A round motor cup hangs through a hole in the floor of a mower's sealed tub and moves up and down. Design the flexible seal between them. Datum: the floor's underside, on the cup's axis.

- **Floor:** the hole is 80 mm across. A clamp ring from below presses whatever lies against the floor at a diameter of about 107 mm, leaving a gap of 1.5 mm. Its bore is 102.4 mm, and it has a recess 112.6 mm across.
- **Cup:** its lower end is 69.2 mm across, widening slightly upward. It is 37 mm below the floor at mid-height and travels 20 mm each way. It also drifts 2.4 mm sideways. A 3.6 mm cable tie is available.

Only the deck's weight, at least 15 N, pulls the seal long, so it must be soft. It meets hose jets, grass juice, grit and some ozone. 10,000 a year.

The seal must follow 40 mm of travel with only 15 N to pull it, so it has to unfold, not stretch. Three folds between 79 and 98 mm mean diameter give 63 mm of wall length along the folds. Their height is 26 mm at mid-travel and 46 mm at the lowest point, so the wall mostly bends.

The wall is about 1.1 mm thick. Pushed up, six layers stack to 6.5 mm in the 8 mm that are left; that is tight and must be tested, like the pull at full length. At 100.6 mm the folds clear the clamp ring at mid-travel; higher up they may touch.

At the top a flat flange, 2 mm thick and 112 mm across, is squeezed to 1.5 mm. At the bottom a cuff with a 68.2 mm bore stretches over the cup and gives the tie a smooth seat.

EPDM of 40 Shore A withstands ozone and water and is soft enough to be blown off its mandrel after pressing.

CAD program (build123d, mm):

```python
"""Bellows. EPDM of 40 Shore A, so that the deck's weight stretches it to the lowest cut. Its cuff is stretched over the cup and tied. Its origin is on the cup's axis, 112 below the floor's underside, and it is drawn at mid-travel."""

from build123d import *

FLOOR_UNDER = 112
CUP_BOTTOM = 75
CUP_R = 35.5
BELLOWS_FLANGE = 2
CUFF_R = 36.6


def outline(points):
    """A polygon; a third number rounds that corner."""
    area = sum(a[0] * b[1] - b[0] * a[1] for a, b in zip(points, points[1:] + points[:1]))
    with BuildSketch() as flat:
        Polygon(*[p[:2] for p in (points if area > 0 else points[::-1])], align=None)
        for x, y, r in (p for p in points if len(p) == 3):
            fillet(flat.vertices().sort_by_distance((x, y, 0))[0], r)
    return flat.sketch


def turned(profile, mode=Mode.ADD, at=(0, 0, 0)):
    """A profile (radius, height), revolved about an upright axis."""
    revolve(Pos(at) * (Plane.XZ * outline(profile)), Axis(at, (0, 0, 1)), mode=mode)


folds, low, top, grip = 3, CUP_BOTTOM + 7, FLOOR_UNDER - BELLOWS_FLANGE, CUP_R - 1.4
wave = [(39.5 + 9.5 * (k % 2), low + 1 + (top - low - 2) * k / (2 * folds)) for k in range(2 * folds + 1)]
with BuildPart() as bellows:
    turned([(grip, CUP_BOTTOM), (CUFF_R, CUP_BOTTOM), (CUFF_R, low - 2), (39, low - 1.5), *[(r + 1.3, z) for r, z in wave], (40.8, top), (56, top), (56, FLOOR_UNDER), (38.2, FLOOR_UNDER),
            *[(r - 1.3, z) for r, z in wave[::-1]], (37.2, low), (35, low - 0.4), (grip, low - 1.5)])

result = bellows.part
```
